Design the piece that backs the high-pressure packing on an 11 mm ceramic plunger and steadies the plunger. Zero is the cylinder's rear face, forwards positive.

- Cylinder: 20 mm bore, with a sealing ring in a 24 mm recess from 0 to 2 mm. It clamps your part with 59 kN against a floor at −8 mm, inside a 36 mm chamber.
- Lip seal, 18 mm, behind that floor.
- Packing: polyethylene, 11 x 17 mm, 9.6 mm long when squeezed; its front edge then lies at 25.1 mm.
- Gland: a 16.8 mm nose on the packing, and a 19.8 mm flange from 27.5 mm forwards that must stay clear.

Water at 689 bar fills the cylinder, also round your part as far as the sealing ring. Leakage past the packing must reach the 36 mm chamber. The three pieces in a pump must be equally thick where clamped, within 0.005 mm. Yearly number: 6,000.

The ceramic slides in this part, so I turn it from phosphor bronze. The packing bore, 17 mm wide and 11.5 mm deep, and the plunger guide are cut in one chucking, to keep them in line.

The guide is 11.05 mm. Pressure round the 19.95 mm sleeve closes it by about 0.02 mm, so the plunger keeps some play while the polyethylene has very little gap to creep into. The edge at the packing is left sharp for the same reason. The sleeve ends at 27 mm, 0.5 mm short of the gland's flange.

The clamped flange is 31 mm across and 8 mm thick, ground to thickness. It carries about 195 MPa between the 24 mm recess and its rim. A 3 mm cross hole leads leakage from the guide to the chamber; its sides bed in once under the clamp.

The model, in CadQuery:

```python
"""Packing support."""

import math
import cadquery as cq

PLAY, EDGE = 0.05, 0.5
SHORT_LEAD_IN, LEAD_ANGLE = 0.3, 30  # at the front of the packing bore and the rear of the plunger guide
PLUNGER_D = 11
CYLINDER_BORE = 20
SUPPORT_FLANGE = (31, 8)
SUPPORT_LENGTH = 27
PACKING = (17, 10)
PACKING_DEPTH = 11.5
SUPPORT_HOLE = 3
SUPPORT_BORE = PLUNGER_D + PLAY  # guides the plunger and backs the packing, with a sharp edge on that side


def slope(degrees):
    return math.tan(math.radians(degrees))


def half_section(points):
    """The closed outline to revolve about Z, from (diameter, z) points."""
    return cq.Workplane("XZ").polyline([(d / 2, z) for d, z in points]).close()


def mouth(d, z, way, size):
    """A chamfer as two (diameter, z) points, for a bore that runs from z the given way along Z."""
    return [(d + 2 * size, z), (d, z + way * size / slope(LEAD_ANGLE))]


SUPPORT = [(SUPPORT_FLANGE[0], -SUPPORT_FLANGE[1]), (SUPPORT_FLANGE[0], 0), (CYLINDER_BORE - PLAY, 0),
           (CYLINDER_BORE - PLAY, SUPPORT_LENGTH - EDGE), (CYLINDER_BORE - 1, SUPPORT_LENGTH)]
SUPPORT_MOUTH = mouth(SUPPORT_BORE, -SUPPORT_FLANGE[1], 1, SHORT_LEAD_IN)
PACKING_MOUTH = mouth(PACKING[0], SUPPORT_LENGTH, -1, SHORT_LEAD_IN)
PACKING_FLOOR = SUPPORT_LENGTH - PACKING_DEPTH

support = half_section([
    *SUPPORT_MOUTH[::-1], *SUPPORT,
    *PACKING_MOUTH, (PACKING[0], PACKING_FLOOR), (SUPPORT_BORE, PACKING_FLOOR),
]).revolve(360, (0, 0), (0, 1))

cross_hole = (
    cq.Workplane("YZ", origin=(0, 0, -SUPPORT_FLANGE[1] / 2))
    .circle(SUPPORT_HOLE / 2)
    .extrude(SUPPORT_FLANGE[0], both=True)
)

result = support.cut(cross_hole)
```
